On the left strap of a voice harness sits a small loudspeaker in a foam cushion. It needs a cover that lets the sound out, keeps fingers off and looks tidy.

All positions are from the loudspeaker's axis on the strap's flat facing, x toward the arm, y up the strap. The cushion is 8 thick, with corners at (-47, -41), (-2, -67), (28, -14), (36, 19) and (-17, 34). In it stands a round housing, 46 across and 7.8 high, with the sound holes on top. Both are bonded to the facing; the cover has to be attached to the facing too. The wearer's clothing and hands rub over it. 120 a year.

The cover must be open to sound and still keep its shape, so I take a stretch mesh, 1 mm thick, and set it over a heated form. A flat mesh pulled over the cushion would pucker at five corners.

The result is a shallow dome 9 mm high, which leaves 8 mm inside: just the cushion, and 0.2 mm above the housing, so the cloth doesn't press on it. Flanks lean in by 12 degrees and the top edge is rounded to 5 mm; both let the mesh come off the form and give sleeves nothing to catch on. Inside, the top edge has a radius of 4 mm and squeezes the cushion's square edge by 0.7 mm; the foam gives way there. Over the housing's edge a rounded ring rises 2 mm above the dome.

All round, a flat border of 4 mm takes the stitches. The outline lies 7.5 mm outside the cushion, so the needle clears the foam. The fold between border and dome has a 1.2 mm radius inside.

The model, in OpenSCAD:

```openscad
// Left pod cover. Stretch mesh over the cushion, with a seam allowance all round that is sewn to the facing.

$fn = 96;

FACE_T = 1;
POD = [[50, 146], [107, 113], [141, 173], [151, 214], [85, 233]];
POD_CORNER_R = 8;
POD_H = 9;
POD_EDGE_R = 5;
POD_RING_D = 52;
POD_RING_W = 8;
POD_RING_H = 2;
SPEAKER_AT = [106, 190];
POD_DRAFT = 12;
POD_SEAM = 4;
POD_FOLD_R = 1.2;

ARC_STEPS = 20;
BELOW = 1;
OUTER_R = POD_CORNER_R + POD_SEAM;  // corner radius at the edge of the cover

function edge_normal(a, b) = [b.y - a.y, a.x - b.x] / norm(b - a);

// Centre of the rounding at corner i, about the loudspeaker's axis.
function corner_centre(i) =
    let (
        n = len(POD),
        p = POD[i],
        n1 = edge_normal(POD[(i + n - 1) % n], p),
        n2 = edge_normal(p, POD[(i + 1) % n])
    )
    p - SPEAKER_AT - OUTER_R * (n1 + n2) / (1 + n1 * n2);

function arc(centre, r, from, to) = [
    for (i = [0 : ARC_STEPS])
        let (a = from + (to - from) * i / ARC_STEPS)
        centre + r * [cos(a), sin(a)]
];

// How far the drafted wall is inside the edge of the cover at height z.
function wall(inset, z) = POD_SEAM + inset / cos(POD_DRAFT) + z * tan(POD_DRAFT);

// The rounded mouth of the cavity, as [inset, z] from the seam up to the wall.
fold = arc([wall(FACE_T - POD_FOLD_R, POD_FOLD_R), POD_FOLD_R],
           POD_FOLD_R, -90, -POD_DRAFT);

// A convex solid on the pod's outline; its side runs through [inset, z] points, from the bottom up.
module pod_solid(side) {
    profile = concat(
        [[0, side[0].y]],
        [for (p = side) [OUTER_R - p.x, p.y]],
        [[0, side[len(side) - 1].y]]
    );
    hull()
        for (i = [0 : len(POD) - 1])
            translate(corner_centre(i))
                rotate_extrude()
                    polygon(profile);
}

// The dome over a shoulder loudspeaker and its cushion, that far inside the cloth.
module pod_body(inset, foot) {
    edge_z = POD_H - POD_EDGE_R;
    pod_solid(concat(
        foot,
        arc([wall(POD_EDGE_R, edge_z), edge_z], POD_EDGE_R - inset, 180 - POD_DRAFT, 90)
    ));
    // a hollow ring, formed in the cloth over the housing's edge
    rotate_extrude($fn = 192)
        translate([POD_RING_D / 2 - POD_RING_W / 2, POD_H + POD_RING_H - 5])
            circle(5 - inset);
}

module cavity() {
    top = fold[ARC_STEPS];
    pod_body(FACE_T, [[top.x, -BELOW], top]);
    for (i = [0 : ARC_STEPS - 1])
        pod_solid([[fold[i].x, -BELOW], fold[i], fold[i + 1]]);
}

difference() {
    union() {
        pod_body(0, [[wall(0, 0), 0]]);
        pod_solid([[0, 0], [0, FACE_T]]);
    }
    cavity();
}
```
